A tension spring takes the play out of a stage's drive, and one of its hooks needs a post on the moving carrier.
- Datum: the carrier's face, which has a hole of 2 mm, 3 mm deep.
- The hook is a half loop of 0.8 mm wire with a 4 mm inside diameter. Its centre line lies 3.3 mm off the face.
- Pull: 13 to 21 N, sideways, changing with every stroke.
- The hook is drawn over the free end during assembly and must not climb off.
- A lid passes 6.9 mm from the face.
- No thread or screw fits here; the post stays in for life. 400 a year.

Turned from 303 stainless, the post is one small bar part with no coating for the hook to wear through. Its foot is knurled, 2.02 mm across and 2.5 mm long, and is pressed in until the 3.2 mm shoulder meets the carrier.

That body passes through the 4 mm half loop, so the hook slips over the end and drops into a groove centred at 3.3 mm. The groove is 1 mm wide for the 0.8 mm wire and 1.4 mm across at its floor, which leaves a collar on both sides. The post ends at 5.2 mm, 1.7 mm short of the lid.

The weakest section is the foot at the carrier's face: 21 N × 3.3 mm on a 2.02 mm pin gives about 86 MPa. The groove's floor sees less, about 39 MPa, because the wire pulls right beside it.

The part in build123d (millimetres):

```python
"""Spring anchor."""

from build123d import *

LEAD_IN = 0.3
PRESS = 0.02
ANCHOR_D = 3.2
ANCHOR_L = 5.2
ANCHOR_FOOT_D = 2
ANCHOR_IN = 2.5
ANCHOR_NECK_D, ANCHOR_NECK_W, ANCHOR_NECK_AT = 1.4, 1, 3.3


class Turned(BasePartObject):
    """A profile of (radius, z) revolved about z."""

    def __init__(self, profile, mode=Mode.ADD):
        super().__init__(Solid.revolve(Face(Wire.make_polygon([(r, 0, z) for r, z in profile])), 360, Axis.Z), mode=mode)


neck_at = ANCHOR_NECK_AT
length = ANCHOR_L

r, foot, neck = ANCHOR_D / 2, (ANCHOR_FOOT_D + PRESS) / 2, ANCHOR_NECK_D / 2
low, high = neck_at - ANCHOR_NECK_W / 2, neck_at + ANCHOR_NECK_W / 2
with BuildPart() as anchor:
    Turned([(0, -ANCHOR_IN), (foot - LEAD_IN, -ANCHOR_IN), (foot, LEAD_IN - ANCHOR_IN), (foot, 0), (r, 0),
            (r, low), (neck, low), (neck, high), (r, high), (r, length), (0, length)])

result = anchor.part
```
